Small gear that drives a servo's output wheel; it takes the highest tooth force in the train. Datum: its lower running face.

- Runs on a fixed, hardened 1.5 mm pin, greased, at up to 207 rpm.
- Output wheel: brass, 42 teeth, module 0.4, 25 degrees, shift +0.2, from -0.1 to 3.9, axis 11.2 mm away. Reduction 3.23 : 1.
- Driven by a brass wheel with a plain 5.0 mm bore, 2.2 thick, which comes on from above and sits from 4.2 to 6.4.
- A fixed thrust face lies above, at 6.65.
- Below, at 0, it runs on the end of another steel pinion, which turns on the same pin at up to 3,440 rpm.
- Torque 0.55 N m in a jam, with 219 N on one tooth.
- Yearly quantity 50,000.

42 / 3.23 gives 13 teeth. At 25 degrees they aren't undercut, and a shift of +0.3 fills out the 11.2 mm centre distance. Each tooth works 3.2 times as often as one on the output wheel, so the pinion is hardened 42CrMo4 against brass.

It is turned, hobbed over its whole length, then hardened. The top 2.2 mm is first turned down to 5.06 mm, which leaves thirteen stub teeth. They bite into the wheel's 5.0 mm bore and carry the torque without a key, and the step below them is the wheel's stop.

The bore is sized to 1.53 before hardening, for a running fit on the pin, with lead-ins at both mouths. The lower tooth ends are chamfered by 0.2, because they slide into mesh from above. At 6.4 mm overall, 0.25 mm of end float remains.

The model, in CadQuery:

```python
"""Third pinion."""

import math
import cadquery as cq


class Gear:
    def __init__(self, module, teeth, shift, pressure_angle, thinned, topped=0):  # thinned: for backlash; topped: off the diameter, for a land
        self.module, self.teeth, self.shift = module, teeth, shift
        self.pressure_angle, self.thinned, self.topped = pressure_angle, thinned, topped


DECK_Z = 26.4
LEAD_IN = 0.3
THIRD_PINION = Gear(0.4, 13, 0.3, 25, 0.01)
PIN_BORE = 1.53  # sized; the quench moves so small a bore by 0.002, and with its phosphate it runs on the pin with 0.02 of play
BUSH_FLANGE_T = 0.3
STUB_GRIP, STUB_CHAMFER = 0.06, 0.2
FIRST_PINION_Z, FIRST_PINION_L = DECK_Z + BUSH_FLANGE_T, 3.5  # the steel pinion on the same pin, on whose upper end this one runs
THIRD_Z, THIRD_T, THIRD_BORE = 34.4, 2.2, 5
THIRD_PINION_Z = FIRST_PINION_Z + FIRST_PINION_L
THIRD_PINION_L = THIRD_Z + THIRD_T - THIRD_PINION_Z


def polar(radius, degrees):
    return radius * math.cos(math.radians(degrees)), radius * math.sin(math.radians(degrees))


def tip_d(gear):
    return gear.module * (gear.teeth + 2 + 2 * gear.shift) - gear.topped


def tooth_gaps(gear, length):
    """All gaps of an involute gear that has a tooth on +X."""
    alpha = math.radians(gear.pressure_angle)
    pitch_r = gear.module * gear.teeth / 2
    base_r, root_r = pitch_r * math.cos(alpha), pitch_r - (1.25 - gear.shift) * gear.module
    start_r, end_r = max(base_r, root_r), tip_d(gear) / 2 + 0.05
    middle = 180 / gear.teeth

    def flank(radius, side):
        roll = math.acos(min(1, base_r / radius))
        tooth = (math.pi / 2 + 2 * gear.shift * math.tan(alpha) - gear.thinned / gear.module) / gear.teeth
        tooth += math.tan(alpha) - alpha - math.tan(roll) + roll
        return polar(radius, middle + side * (middle - math.degrees(tooth)))

    radii = [start_r + (end_r - start_r) * k / 4 for k in range(5)]
    gap = cq.Workplane("XY").moveTo(*flank(root_r, 1))
    if root_r < base_r:
        gap = gap.lineTo(*flank(base_r, 1))
    gap = (
        gap.spline([flank(r, 1) for r in radii[1:]], includeCurrent=True)
        .lineTo(*polar(end_r + gear.module, middle))
        .lineTo(*flank(end_r, -1))
        .spline([flank(r, -1) for r in radii[-2::-1]], includeCurrent=True)
    )
    if root_r < base_r:
        gap = gap.lineTo(*flank(root_r, -1))
    gap = gap.close().extrude(length)
    return gap.newObject([
        gap.val().rotate(cq.Vector(0, 0, 0), cq.Vector(0, 0, 1), 360 * i / gear.teeth)
        for i in range(gear.teeth)
    ])


def turned(points):
    """A turned piece, from the (diameter, height) points of half its section."""
    return (
        cq.Workplane("XZ")
        .polyline([(d / 2, z) for d, z in points])
        .close()
        .revolve(360, (0, 0, 0), (0, 1, 0))
    )


def pinion(gear, length, wheel_bore, stub_l):
    """A steel pinion, stub end up. Its teeth are chamfered where they slide into mesh, and its bore at both mouths."""
    blank_d, stub_d, mouth_d = tip_d(gear), wheel_bore + STUB_GRIP, PIN_BORE + 2 * LEAD_IN
    blank = turned([
        (PIN_BORE, LEAD_IN), (mouth_d, 0), (blank_d - 2 * STUB_CHAMFER, 0), (blank_d, STUB_CHAMFER), (blank_d, length - stub_l), (stub_d, length - stub_l),
        (stub_d, length - STUB_CHAMFER), (stub_d - 2 * STUB_CHAMFER, length), (mouth_d, length), (PIN_BORE, length - LEAD_IN),
    ])
    return blank.cut(tooth_gaps(gear, length))


THIRD_PINION_SIZES = (THIRD_PINION, THIRD_PINION_L, THIRD_BORE, THIRD_T)

result = pinion(*THIRD_PINION_SIZES)
```
